This part fixes a sloping touchscreen housing to an exhibit table and forms the housing's floor. From the station's centre, with y away from the visitor, the housing's 1.5 mm steel walls have their outer faces at x ±116, y −65 and y 89 mm, and are welded to it. Two M5 screws come up through the 30 mm table at x ±93, y 0 and stand 10 mm proud, beside a table opening 144 mm square through which leads and plugs rise. A visitor may push or pull the screen's top edge, 160 mm up, with 150 N; 20 are needed a year.

A pull sets the screws' load: 150 N × 160 mm about the front edge, 63 mm before the screws, gives about 380 N, or 190 N each. Two M5 threads in steel carry that easily, so the base can be a flat plate.

I laser-cut it from 5 mm S235. That thickness gives six turns of M5 thread without nuts, which would have to be held by feel, with a hand up through the opening, while the screws are driven. It also keeps the plate flat while the thin walls are welded to its edge.

The outline is 228.8 × 150.8 mm, which leaves 0.1 mm to each wall, so the plate locates the housing for welding.

The opening is 144 × 120 mm. It is as wide as the table's, for the leads, but shorter, as a full 144 mm would leave hardly any rim at front and back. As cut, 15 mm remains there, and 42 mm at the sides, where the threads are.

The model, in CadQuery:

```python
"""Screen base."""

import cadquery as cq

PAD_SCREW_X = 93
OPENING = 144
OPENING_CORNER = 12
WEDGE_W = 232
WEDGE_FRONT = -65
WEDGE_BACK = 89
WEDGE_T = 1.5
WEDGE_BASE_T = 5

middle = (0, (WEDGE_FRONT + WEDGE_BACK) / 2, 0)

opening = (
    cq.Workplane("XY", origin=middle)
    .rect(OPENING, OPENING - 24)
    .extrude(WEDGE_BASE_T)
    .edges("|Z")
    .fillet(OPENING_CORNER)
)

result = (
    cq.Workplane("XY", origin=middle)
    .rect(WEDGE_W - 2 * WEDGE_T - 0.2, WEDGE_BACK - WEDGE_FRONT - 2 * WEDGE_T - 0.2)
    .extrude(WEDGE_BASE_T)
    .edges("|Z")
    .fillet(2)
    .cut(opening)
    .faces(">Z")
    .workplane(origin=(0, 0, 0))
    .pushPoints([(-PAD_SCREW_X, 0), (PAD_SCREW_X, 0)])
    .hole(5)
)
```
